So that a tank's filler cap is never lost in the field, a rubber strap ties it to the filler neck, and this part anchors the strap there. Heights are from the tank's top. The neck has a 116 mm flange up to 3 mm, then a groove 98.6 mm in diameter up to 7.3 mm, and above that a bead of 100 mm. From 14 to 28 mm it carries the cap's M100 x 3 thread, which the anchor must also pass. The closed cap is 120 mm across and begins at 10 mm. The strap is 14 mm wide and ends in a closed eye for an M3 screw, whose axis lies level, 66 mm from the neck's centre and 8 mm up. The hanging cap and a hand's tug are the only loads; pesticide drips on it. A hundred a year are needed.

The anchor must go on over the bead and then stay, with no screw into the neck. A closed ring with a 99 mm bore does that: it stretches by 1% over the 100 mm bead and snaps into the groove. PA12 takes that stretch, and powder printing needs no tool for 100 pieces.

The ring is 4 mm high in a 4.3 mm groove and has 0.4 mm of play on the diameter. It can therefore turn on the neck and let the strap find its own direction. Its outside is 112 mm, inside the flange's edge.

Two lugs, each 3 mm thick, stand 15 mm apart and leave half a millimetre on each side of the strap. Above 9 mm they begin 61.5 mm from the centre, so the cap, 60 mm in radius, turns past them. A 3.2 mm hole through both takes the M3 screw, which passes through the strap's eye.

Between the ring and their upright part, the lugs are arms 3 mm thick and 6 mm high. The strap bears 100 N. Pulled straight up with that, each arm carries 50 N at 10.7 mm from the ring: 535 N mm on a section modulus of 18 mm³, or 30 MPa, where printed PA12 breaks at about 48 MPa. Arms only as high as the ring, 4 mm, would have 8 mm³ and see 67 MPa. The arms' top, at 9 mm, is still 1 mm below the closed cap, or 0.7 mm when the ring is drawn up against the bead. The bead overlaps the ring by only 0.5 mm all round, so the first ring must also be pulled upward on its neck with 100 N before the rest are printed.

The model, in CadQuery:

```python
"""Tether ring."""

import cadquery as cq

NECK_FLANGE_T = 3
NECK_BEAD = (7.3, 9)
NECK_GROOVE = 98.6
TETHER_W = 14
TETHER_PIN = (-66, 8)

y, z = TETHER_PIN

# snaps under the neck's bead
ring = (
    cq.Workplane("XY", origin=(0, 0, NECK_FLANGE_T))
    .circle(112 / 2)
    .circle((NECK_GROOVE + 0.4) / 2)
    .extrude(NECK_BEAD[0] - 0.3 - NECK_FLANGE_T)
)

# the arms rise above the ring to bear the strap's pull, and stay below the cap
arm = (
    cq.Workplane("YZ", origin=(TETHER_W / 2 + 0.5, 0, 0))
    .polyline([(-52, 3), (y - 5, 3), (y - 5, z + 4.5), (y + 4, z + 4.5), (y + 4.5, 9), (-52, 9)])
    .close()
    .extrude(3)
    .edges("|X").edges("<Z").edges("<Y").fillet(3)
    .edges("|X").edges(">Z").edges("<Y").fillet(4)
    .edges("|X").edges(">Z").edges(">Y").fillet(2)
)

pin_hole = cq.Workplane("YZ", origin=(-15, y, z)).circle(3.2 / 2).extrude(30)

result = ring.union(arm).union(arm.mirror("YZ")).cut(pin_hole)
```
